Surface wanted for the small rollers on which an omni wheel runs; 360,000 a year.

- Each roller has a hard plastic core, 5.6 mm across and 17.4 mm long, plus a nose at each end, 4 mm across and 0.2 mm high, which keeps the surface off the hub. Three bars cross it at 60° and form six ribs, 8.4 mm over their tips, 1.1 mm thick and 12 mm long.
- The roller's axis is tangent to the wheel, 25.8 mm from its centre. Together the rollers must form a circle of 64 mm. They follow each other every 30°, in two rows in turn.
- The hub's window is 18.2 mm long.
- Load: 12.3 N on one roller, with 2.75 N of drive along the wheel's rim.
- Floors are hard, dry and indoors. The roller must not slip under drive, and its surface must not come loose from the core.

To drive without slipping, the surface needs a grip of 2.75 / 12.3 = 0.22. Hard plastic is marginal there, and a soft TPE has plenty in hand.

The outline is an arc of the 64 mm circle: 12.4 mm thick in the middle and about 10 mm at the ends. To take over from its neighbours, each roller should cover 15° either way. At 17.4 mm long, with ends rounded by 0.8 mm, the full arc covers 14.7°, and the rounding bridges the rest without a bump that could be felt.

The tread is moulded over its core, which saves fitting 360,000 sleeves a year. It fills the spaces between the ribs, so the ribs lock it against turning and sliding off. It is 3.4 mm thick between the ribs and 2 mm over their tips. The mould parts round the crown.

The model, in build123d:

```python
"""Roller tread."""

from build123d import *

DRAFT, FINE_DRAFT = 1, 0.6  # degrees; the finer one on the core's ribs
WHEEL_D = 64
ROLLER_D = 12.4
ROLLER_L = 17.4
ROLLER_EDGE = 0.8
ROLLER_R = (WHEEL_D - ROLLER_D) / 2
CORE_D = 5.6
CORE_NOSE_D = 4
CORE_NOSE_H = 0.2
CORE_RIBS, CORE_RIB_D, CORE_RIB_T, CORE_RIB_L = 6, 8.4, 1.1, 12
BOTTOM = (Align.CENTER, Align.CENTER, Align.MIN)


def barrel_sketch(gap, length):
    """Half a roller's section about the x axis: its crown is an arc of the wheel's circle, grown by gap."""
    with BuildSketch() as section:
        with Locations((0, -ROLLER_R)):
            Circle(WHEEL_D / 2 + gap)
        Rectangle(length, ROLLER_D, align=(Align.CENTER, Align.MIN), mode=Mode.INTERSECT)
    return section.sketch


def core_body():
    """The roller's core without its bore, along z; its ribs lock the tread."""
    with BuildPart() as core:
        with BuildSketch():
            Circle(CORE_D / 2)
        extrude(amount=ROLLER_L / 2, taper=DRAFT)
        with BuildSketch():
            with PolarLocations(0, CORE_RIBS // 2, 0, 180):
                Rectangle(CORE_RIB_D, CORE_RIB_T)
        extrude(amount=CORE_RIB_L / 2, taper=FINE_DRAFT)
        Cylinder(CORE_NOSE_D / 2, ROLLER_L / 2 + CORE_NOSE_H, align=BOTTOM)
        mirror(about=Plane.XY)
    return core.part


body = core_body()
with BuildPart() as tread:
    revolve(Plane.ZX * barrel_sketch(0, ROLLER_L), Axis.Z)
    fillet(tread.faces().filter_by(GeomType.PLANE).edges(), ROLLER_EDGE)
    add(body, mode=Mode.SUBTRACT)

result = tread.part
```
